A user sets how far a laboratory lift comes down by moving a stop along one of its chromed 16 mm guide bars; a second, identical stop is fixed below it and ends the adjustment, so 6,000 are needed a year. The moving one is held by an M6 star knob with a brass tip, the fixed one by an M6 x 8 set screw, both square to the bar from behind, and the carriage lands on top with a ball bush of 24 mm outside diameter flush in its underside. The worst load is 150 N by hand plus 105 N of weight less 130 N from a gas spring, or 125 N down the bar, and a cover wall stands 15.9 mm from the bar's axis.

Friction has to hold 125 N. The screw presses the bar against the far side of the bore, so two contacts share it: at a friction of 0.15 that takes 125 / (2 x 0.15) = 420 N. On an M6 thread this is about 0.2 x 6 x 420 = 500 N mm, easy with a hand knob. A plain ring with one tapped hole is enough, and no slit is needed.

It is turned from aluminium bar and parted off, then tapped in a jig. Aluminium is softer than the chrome it slides on.

The outside diameter is 30 mm. This gives the thread 7 mm of wall, more than its own diameter, and lets a 3 mm wide rim of the collar bear on the carriage round the bush; at 24 mm it would push on the bush alone. It still clears the cover by 0.9 mm. The bore of 16.1 mm slides freely. At 12 mm high, the collar keeps 3 mm of metal above and below the thread.

The model, in FreeCAD:

```python
"""Stop collar."""

import FreeCAD as App
import Part
from FreeCAD import Vector

BAR_D = 16
COLLAR_D = 30
COLLAR_H = 12
COLLAR_BORE = BAR_D + 0.1

REAR = Vector(0, 1, 0)
COLLAR_SCREW = Vector(0, 0, COLLAR_H / 2)

collar = Part.makeCylinder(COLLAR_D / 2, COLLAR_H)
collar = collar.cut(Part.makeCylinder(COLLAR_BORE / 2, COLLAR_H + 2, Vector(0, 0, -1)))
collar = collar.cut(Part.makeCylinder(6 / 2, COLLAR_D, COLLAR_SCREW, REAR))

result = collar
Part.show(result)
```
